- Supports the rear bearing of a vacuum pump's shaft in the aluminium housing.
- The bearing's inner ring is clamped on the steel shaft. As the pump warms, the housing grows 0.08 mm more than the shaft, and the carrier has to give way along the shaft by that much.
- Datum: the housing's rear face, measured forward.
- Housing recess: 128 mm across, 4 mm deep, with a shoulder inward to 120 mm.
- Behind, three bosses of the end cover press at 28°, 152° and 270°, reaching in to 61 mm radius.
- Bearing: 52 mm outside, 15 mm wide, from 6 to 21 mm.
- A washer 32 mm across turns behind the bearing.
- Motor winding starts at 22 mm, a turning weight at 26 mm.
- Radial load: about 220 N, turning with the shaft at 1,800 rpm.
- 4,000 a year.

Stiff across the shaft, soft along it: that is the task. A sliding bearing seat would allow the growth, but the load turns with the shaft and would work a loose outer ring round in its seat. So the seat is a press fit, at 51.97 mm, and the carrier is to flex instead.

The press fit alone does not hold the ring once the pump is warm. Aluminium outgrows steel: 0.08 mm on the 163 mm between the shaft's bearings makes 0.025 mm on the seat's 52 mm. Of the 0.03 mm drawn, 0.005 mm is left, and a seat at the upper limit of P7, 51.979 mm, is 0.004 mm loose. The growth also pulls the ring forward, away from the lip behind it, so the ring can slide and creep. So the ring is also bonded into the seat, with a retaining compound rated for at least 120 °C. The carrier is first warmed to 100 °C, which opens the seat by 0.1 mm, so that the ring drops in without wiping the compound off. A worn bearing is replaced together with its carrier.

Its disc is 4 mm thick. Three curved slots, 10 mm wide on 44 mm radius, leave three webs, 9 mm at their narrowest. They bend along the shaft but carry radial load in their own plane: even one alone would see 220 N / (9 × 4 mm²) = 6 MPa. The webs lie at 30°, 150° and 270°, in line with the cover's bosses, where the rim is held. The axial force that remains on the bearing is to be tested.

The rim is 0.08 mm oversize for a press fit. 6061-T6 grows with the housing, so the fit survives warming. Rim and seat are turned in one chucking to run true; the slots are milled.

The part in CadQuery (millimetres):

```python
"""Bearing carrier. Its three webs flex along the shaft as the housing grows, so that the rear bearing need not slide."""

import math

import cadquery as cq

BEARING_D = 52
BEARING_B = 15
BEARING_SEAT, LEAD_IN = BEARING_D - 0.03, 0.5  # P7: the load turns with the shaft, so the outer ring is a press fit, and bonded in, since the warm seat outgrows it
REAR_BEARING_Z = -186
CARRIER_D, CARRIER_RIM, CARRIER_HUB_D, CARRIER_FIT, LIP_D = 128, 4, 62, 0.08, 44
CARRIER_SLOT_R, CARRIER_SLOT_W, CARRIER_SLOT_ARC, CARRIER_SLOTS = 44, 10, 95, (90, 210, 330)  # a web lies at each boss of the end cover
REAR_Z = -192


def turned(*profile):
    """A solid of revolution about z from (radius, z) corners."""
    return cq.Workplane("XZ").polyline(profile).close().revolve(360, (0, 0, 0), (0, 1, 0))


def polar(radius, angle):
    """The point at a radius and an angle in degrees."""
    return radius * math.cos(math.radians(angle)), radius * math.sin(math.radians(angle))


rim, seat, top = (CARRIER_D + CARRIER_FIT) / 2, REAR_BEARING_Z - REAR_Z, REAR_BEARING_Z - REAR_Z + BEARING_B
carrier = turned((LIP_D / 2, 0), (rim, 0), (rim, CARRIER_RIM), (CARRIER_HUB_D / 2, CARRIER_RIM), (CARRIER_HUB_D / 2, top),
                 (BEARING_SEAT / 2 + LEAD_IN, top), (BEARING_SEAT / 2, top - LEAD_IN), (BEARING_SEAT / 2, seat), (LIP_D / 2, seat))

inner, outer = CARRIER_SLOT_R - CARRIER_SLOT_W / 2, CARRIER_SLOT_R + CARRIER_SLOT_W / 2
for middle in CARRIER_SLOTS:
    start, end = middle - CARRIER_SLOT_ARC / 2, middle + CARRIER_SLOT_ARC / 2
    slot = (
        cq.Workplane("XY")
        .moveTo(*polar(outer, start))
        .threePointArc(polar(outer, middle), polar(outer, end))
        .tangentArcPoint(polar(inner, end), relative=False)
        .threePointArc(polar(inner, middle), polar(inner, start))
        .tangentArcPoint(polar(outer, start), relative=False)
        .close()
        .extrude(CARRIER_RIM)
    )
    carrier = carrier.cut(slot)

result = carrier
```
